Three copper pins, 1.5 mm thick, carry a motor's phase current from one circuit board to the next through an aluminium part, and each needs a sleeve that insulates it, holds it upright for soldering and guides it when the parts are joined unseen. From the first board's rear face, where the pin stands in a 1.7 mm hole through 1.6 mm of board and rises 25.3 mm, the aluminium begins at 2.4 mm as a hollow whose nearest wall stands 3.35 mm from the pin's axis, closing to 2.8 mm at 12.9 mm; there a 5.6 mm funnel in its floor narrows to a 4 mm hole, ending at 15.9 mm; the receptacle on the second board starts at 19.3 mm. Solder pins 1.2 mm thick stand 4.1 mm away, centre to centre, and 60,000 sleeves are needed a year.

A loose tube could slip and wouldn't steady the pin, so the sleeve is moulded onto it, in glass-filled nylon.

The pin has 0.2 mm of play in a board 1.6 mm thick. Unsupported, it could lean by 0.2/1.6, which is 3 mm at its tip, enough to miss the receptacle. A flat foot, 5.2 mm across and 1.2 mm thick, stands on the board and keeps it upright. The foot stays 0.9 mm clear of the nearest solder pins.

Above the foot the body is 3.7 mm thick and tapers by 1° a side for the mould. In the 4 mm hole it measures about 3.3 mm, so 0.37 mm is free all round. The last 1.5 mm narrow to 2.3 mm, and this nose slides off the funnel's wall into the hole. The sleeve is 18.8 mm long and ends 0.5 mm before the receptacle, so the pin can seat fully.

The part in build123d (millimetres):

```python
"""Pin sleeve. Moulded on the phase pin. Its foot stands it upright on the first board, and its nose finds the way through the aluminium part."""

import math
from build123d import *

CAST_R = 0.5
STACK_AT = 22
STACK_L = 75
CHEEK_H = 6.5
MOULD_DRAFT = 1
BOARD_T = 1.6
PIN_D = 1.5
RECEPTACLE_HEAD = 0.6
PIN_SLEEVE_D, PIN_SLEEVE_PLAY, PIN_NOSE_D, PIN_NOSE_L, PIN_FOOT_D, PIN_FOOT_T = 3.7, 0.5, 2.3, 1.5, 5.2, 1.2
DRIVE_AT = 125
STACK_END_AT = STACK_AT + STACK_L
STAR_AT = STACK_END_AT + CHEEK_H
PIN_SLEEVE_L = DRIVE_AT - RECEPTACLE_HEAD - PIN_SLEEVE_PLAY - STAR_AT - BOARD_T


def tan(degrees):
    return math.tan(math.radians(degrees))


def section(points):
    """Half a section through the axis, from (radius, z) points."""
    with BuildSketch(Plane.XZ) as half:
        with BuildLine():
            Polyline(*points, close=True)
        make_face()
    return half.sketch


def edges_at(builder, z):
    return builder.edges().filter_by(lambda e: all(abs((e @ t).Z - z) < 0.001 for t in (0, 0.3, 1)))


shoulder, lean = PIN_SLEEVE_L - PIN_NOSE_L, tan(MOULD_DRAFT)
with BuildPart() as sleeve:
    revolve(section([(PIN_D / 2, 0), (PIN_FOOT_D / 2, 0), (PIN_FOOT_D / 2 - PIN_FOOT_T * lean, PIN_FOOT_T), (PIN_SLEEVE_D / 2, PIN_FOOT_T),
                     (PIN_SLEEVE_D / 2 - (shoulder - PIN_FOOT_T) * lean, shoulder), (PIN_NOSE_D / 2, PIN_SLEEVE_L), (PIN_D / 2, PIN_SLEEVE_L)]), Axis.Z)
    fillet(edges_at(sleeve, PIN_FOOT_T).sort_by(SortBy.RADIUS)[0], CAST_R)

result = sleeve.part
```
